- Closes the battery bay under a toy. A child must not get it open without a tool; a parent opens it often and must not lose the screw.
- Datum: x back from the drive axle, y across from the middle, z up from the floor; mm.
- Bay: open from x = 14.2 to 64.3 and y = ±22.3. The door's seat round it lies at z = 15.5, and the belly's outside at z = 14.
- Front edge: at y = ±11 the belly has pockets 6.6 wide, above the seat, from x = 9.7 to 12.15. Notches of the same width, up to z = 17.8, join them to the bay through the seat.
- Rear: an M2 thread at (72, -16.4) starts at z = 19. Its screw has a 1.4 neck, 5 long, then 3 mm of thread.
- A fingernail hollow lies behind the bay, at y = 14.
- Cells: four AAA along x, 10.3 across, axes at z = 21.3; 0.45 N in all. Their springs push along x only.
- 200,000 a year.

One screw is enough if the front edge hooks in. Two tabs, 6 mm wide and 1.7 mm long, reach into the belly's pockets, and the door swings shut about them. With the cells' springs pushing along x, the door carries little more than 0.45 N, so a flat ABS plate of 1.5 mm will do. It fills the depth from seat to outside and lies flush. It is moulded.

The screw passes through an ear at the rear. Its hole is cored 1.6 mm across and then tapped M2. A 2 mm core, the thread's full diameter, would leave nothing to tap and let the screw fall out. The screw is run through once, after which its 1.4 mm neck turns freely, with 0.1 mm all round, and the thread can't fall back out. The neck leaves 5 - 1.5 = 3.5 mm of travel, more than the 3 mm of thread, so the screw comes fully free of the belly while it stays in the door.

Two low ribs end 0.2 mm under the cells and keep them from dropping. A tongue with three small ribs lies over the nail hollow, for lifting.

CAD program (build123d, mm):

```python
"""Battery door. x and y are the brief's; z = 0 is the door's outside, 14 mm above the floor."""

import math
from itertools import pairwise
from build123d import *

RIB = 1.2
SCREW_CORE_D = 1.6  # the screw's hole as moulded; it is then tapped M2
RUN = 0.15
CELL_Z = 21.3
BAY_X = (14.2, 64.3)
BAY_Y = 22.3
SADDLE_X = (23, 55)
CELL_ROOM = 10.7
DOOR_X, DOOR_Y, DOOR_Z, DOOR_T = (12.3, 66.8), 25.2, 14, 1.5
DOOR_SCREW, DOOR_EAR_R, DOOR_GRIP_Y = (72, -16.4), 4.4, 14
DOOR_TAB_Y, DOOR_TAB_W, DOOR_TAB_L, DOOR_TAB_T = 11, 6, 1.7, 1.4
SUB = Mode.SUBTRACT
DOWN = (Align.CENTER, Align.CENTER, Align.MAX)


def polar(r, angle, about=(0, 0)):
    return (about[0] + r * math.cos(math.radians(angle)), about[1] + r * math.sin(math.radians(angle)))


def rod(at, d, z0, z1):
    return Solid.make_cylinder(d / 2, abs(z1 - z0), Plane((*at, min(z0, z1))))


def outline(*points):
    area = sum(a[0] * b[1] - a[1] * b[0] for a, b in pairwise([*points, points[0]]))
    return Face(Wire.make_polygon(points if area > 0 else points[::-1]))


def oblong(x, y, r=0):
    if r:
        return hull(*((a, b, r) for a in (x[0] + r, x[1] - r) for b in (y[0] + r, y[1] - r)))
    return outline((x[0], y[0]), (x[1], y[0]), (x[1], y[1]), (x[0], y[1]))


def hull(*circles):
    """A band drawn tight round circles (x, y, r) that all touch it."""
    cx, cy = (sum(c[k] for c in circles) / len(circles) for k in (0, 1))
    ring = sorted(circles, key=lambda c: math.atan2(c[1] - cy, c[0] - cx))
    pairs = list(pairwise([*ring, ring[0]]))
    outs = [math.degrees(math.atan2(b[1] - a[1], b[0] - a[0]) - math.acos((a[2] - b[2]) / math.dist(a[:2], b[:2]))) for a, b in pairs]
    edges = []
    for (a, b), out, following in zip(pairs, outs, [*outs[1:], outs[0]]):
        edges.append(Edge.make_line(polar(a[2], out, a), polar(b[2], out, b)))
        edges.append(Edge.make_three_point_arc(*(polar(b[2], out + (following - out) % 360 * t, b) for t in (0, 0.5, 1))))
    return Face(Wire(edges))


def slab(x=(-400, 400), y=(-400, 400), z=(-400, 400)):
    (x0, x1), (y0, y1), (z0, z1) = sorted(x), sorted(y), sorted(z)
    return Solid.make_box(x1 - x0, y1 - y0, z1 - z0, Plane((x0, y0, z0)))


def grown(span, by):
    return (span[0] - by, span[1] + by)


def both(y):
    return (-y, y)


def door_outline(play):
    """The door with its screw ear and its grip."""
    back = DOOR_X[1]
    with BuildSketch() as door:
        add(oblong(grown(DOOR_X, play), both(DOOR_Y + play), 2))
        add(hull((back - 6, DOOR_SCREW[1], DOOR_EAR_R + play), (*DOOR_SCREW, DOOR_EAR_R + play)))
        add(oblong((back - 3, back + 5 + play), grown((DOOR_GRIP_Y, DOOR_GRIP_Y), 6 + play), 1))
    return door.sketch.face()


with BuildPart() as door:
    extrude(door_outline(0), DOOR_T, dir=(0, 0, 1))
    for y in both(DOOR_TAB_Y):  # tabs that hook over the bay's front edge
        wide, top = grown((y, y), DOOR_TAB_W / 2), DOOR_T + DOOR_TAB_T
        add([slab((DOOR_X[0], BAY_X[0] - 0.1), wide, (1, top)), slab((DOOR_X[0] - DOOR_TAB_L, DOOR_X[0] + 1), wide, (DOOR_T + RUN, top))])
    with Locations((DOOR_X[1] + 2.4, DOOR_GRIP_Y, 0)):
        with GridLocations(1.6, 0, 3, 1):
            Box(0.9, 10, 0.6, align=DOWN)  # ribs of the grip
    add([slab(grown((x, x), RIB / 2), both(BAY_Y - 1), (1, CELL_Z - CELL_ROOM / 2 - DOOR_Z)) for x in SADDLE_X])  # ribs under the cells
    add(rod(DOOR_SCREW, SCREW_CORE_D, -1, 3), mode=SUB)

result = door.part
```
